At each corner of a delivery robot's deck, something must hold three layers in place. From the bottom: a 4.8 mm aluminium base plate with a 6.6 mm hole; a thin plastic deck shell, 3 mm thick with a 12.5 mm hole; and, directly on the shell, the 4.8 mm aluminium deck plate with a 6.6 mm hole, countersunk from above for M6. All the holes share one axis.

From the top of the base to the underside of the deck plate is 44.45 mm. The deck plate's load must not pass through the plastic, yet the shell needs support from below at this point. The shell goes on from above, before the deck plate.

In the worst case one support takes the whole 50 kg box, about 500 N. Some water may drip past. Each robot has four such corners, hence 400 supports a year.

The plastic must be supported without carrying the deck, so the pillar is stepped. A 15.5 mm body rises to 41.45 mm and ends in a shoulder, on which the shell lies. A 12 mm spigot, 3 mm high, goes on through the shell's 12.5 mm hole and meets the deck plate. Metal carries metal, and the shell is only held between.

The body's diameter leaves a ledge 1.5 mm wide all round the shell's hole. The spigot is the weakest section: less chamfer and the deck plate's 6.6 mm hole, about 61 mm² of its end face bear, and 500 N gives 8.2 N/mm².

Both ends are tapped M6, 13 mm deep. A 16 mm screw passes either plate and still enters 11 mm. The shape is purely round, so it is turned from standard 15.875 mm 6061 bar, which stands occasional drips without a coating.

CAD program (FreeCAD, mm):

```python
"""Corner pillar. The shell lies on its shoulder; its spigot passes the shell and carries the plate."""

import FreeCAD as App
import Part
from FreeCAD import Vector

WALL = 3
MEMBER_H = 44.45
PILLAR_D = 12
PILLAR_FOOT = 15.5


def blind(d, depth):
    """A tapped blind hole going down from z = 0, with the tap drill's run-out and point."""
    core = CORE[d]
    end = -depth - d / 2
    thread = Part.makeCylinder(d / 2, depth, Vector(0, 0, -depth))
    run_out = Part.makeCylinder(core / 2, d / 2, Vector(0, 0, end))
    point = Part.makeCone(0, core / 2, 0.3 * core, Vector(0, 0, end - 0.3 * core))
    return thread.multiFuse([run_out, point]).removeSplitter()


CORE = {3: 2.5, 4: 3.3, 5: 4.2, 6: 5, 8: 6.8}  # tap drills

edge = 0.5
d = 6
depths = (13, 13)

foot = Part.makeCylinder(PILLAR_FOOT / 2, MEMBER_H - WALL)
spigot = Part.makeCylinder(PILLAR_D / 2, WALL, Vector(0, 0, MEMBER_H - WALL))
bar = foot.fuse(spigot).removeSplitter()

# the outer edges of both ends
ends = [e for e in bar.Edges if min(abs(e.CenterOfMass.z), abs(e.CenterOfMass.z - MEMBER_H)) < 1e-4]
bar = bar.makeChamfer(edge, ends)

bar = bar.cut(blind(d, depths[1]).translated(Vector(0, 0, MEMBER_H)))
bar = bar.cut(blind(d, depths[0]).rotated(Vector(0, 0, 0), Vector(1, 0, 0), 180))

result = bar
Part.show(result)
```
